When a 900 kg palletizing robot travels lying on its back, a fork lifts its head end by a rectangular tube, 130 mm high with a 4 mm wall, that lies across the column's rear face and ends flush with both its sides. At each end a part must tie this tube to the column's side, where two M8 threads lie 25 and 105 mm forward of the rear face, at the tube's mid-height. Lifting presses the tube against the column, so the part only carries the tube's 8 kg and the drag of a sliding fork, about 1.5 kN along the tube; 240 are needed a year.

The lifting force does not pass through this part, so a small flat plate on each side will do. It is laser-cut from 6 mm S235, 123 x 45 mm, tumbled, and welded to the tube's end, which it overlaps by 3 mm. The tube's wall is only 4 mm: with an overlap of 10 mm, each plate would stand 6 mm into the opening on the side where the fork lifts, and the fork would catch on the plates and lift by their edges, welds and screws instead of by the wall. The last 1 mm of the wall stays free, so that a plate welded on a little out of place does not reach the opening either. The weld lies in the corner outside the tube, where the column's 16 mm corner radius leaves room.

The two plates straddle the column. When a fork drags the tube sideways, one of them bears flat against the column's side, and the screws do not take the thrust alone. The 9 mm holes lie 80 mm apart, to match the threads, and the forward one keeps 15 mm to the plate's end. With two screws in line the tube cannot tilt, and it can still be taken off once the robot stands.

CAD program (FreeCAD, mm):

```python
"""Pocket tab. The origin is midway between the plate's long edges, 55 mm forward of the column's rear face, and x points forward."""

import FreeCAD as App
import Part
from FreeCAD import Vector

clear = {4: 4.5, 5: 5.5, 6: 6.6, 8: 9, 10: 11, 12: 13.5, 16: 17.5}  # clearance holes, ISO 273
tab_l = 123
tab_x = 3.5  # the plate's middle; its rear end stops 1 mm short of the tube's opening
tab_w = 45
tab_t = 6
tab_holes = (-30, 50)


def rounded(w, h, t, r, x):
    """A plate on the XY plane with its middle at x and its upright edges rounded."""
    plate = Part.makeBox(w, h, t, Vector(x - w / 2, -h / 2, 0))
    upright = [e for e in plate.Edges if abs(e.CenterOfMass.z - t / 2) < 0.01]
    return plate.makeFillet(r, upright)


tab = rounded(tab_l, tab_w, tab_t, 4, tab_x)
holes = [Part.makeCylinder(clear[8] / 2, tab_t, Vector(x, 0, 0)) for x in tab_holes]

result = tab.cut(holes)
Part.show(result)
```
